- Fills the gap between a gearbox's reaction arm and the hull of a robot, so that one bolt can hold the arm firmly.
- Datum: the inner face of the hull side, a 12 mm aluminium plate with an 11 mm hole.
- The arm's rubber bush has a steel sleeve, 18 mm outside and 14 mm long. Its near end lies 21 mm from the hull.
- An M10 bolt passes through hull, gap and sleeve, with about 15 kN of tension.
- Load: 1,150 N across the bolt, at the middle of the sleeve, reversing.
- Damp, some road salt.
- 80 a year.

The load acts 21 + 7 = 28 mm from the hull, so it tries to rock the stack with 1,150 × 0.028 = 32 Nm. If the joint opened, the bolt alone would bend back and forth.

A plain turned ring prevents that. It is 24 mm outside, with an 11 mm bore and a length of 21 mm. Its end faces are 23 mm across inside the chamfers. With 15 kN of tension they stay shut up to 15,000 × (23² + 11²) / (8 × 23) = 53 Nm. The pressure on the aluminium is 15,000 / 320 = 47 MPa, which it bears without sinking.

I take zinc-plated C45. Both ends are alike, so it can't go in the wrong way round.

CAD program (FreeCAD, mm):

```python
"""Torque spacer."""

import FreeCAD as App
import Part
from FreeCAD import Vector

CLEAR = {4: 4.5, 5: 5.5, 6: 6.6, 8: 9, 10: 11, 12: 12.2, 16: 16.3}
GEARBOX_Y = 120
GEARBOX_FACE = 43
TORQUE_BUSH_L = 14
HULL_Y = 210
SIDE_T = 12
INSIDE_Y = HULL_Y - SIDE_T


def outer_rim(shape, radius, z):
    """The circular edges of this radius at height z."""
    return [
        e for e in shape.Edges
        if isinstance(e.Curve, Part.Circle)
        and abs(e.Curve.Radius - radius) < 1e-6
        and abs(e.CenterOfMass.z - z) < 1e-6
    ]


bore = CLEAR[10]
d = 24
length = INSIDE_Y - GEARBOX_Y - GEARBOX_FACE - TORQUE_BUSH_L
back = 0.5

a, b = bore / 2, d / 2
tube = Part.makeCylinder(b, length).cut(Part.makeCylinder(a, length + 2, Vector(0, 0, -1)))
tube = tube.makeChamfer(back, outer_rim(tube, b, 0))
tube = tube.makeChamfer(0.5, outer_rim(tube, b, length))

result = tube
Part.show(result)
```
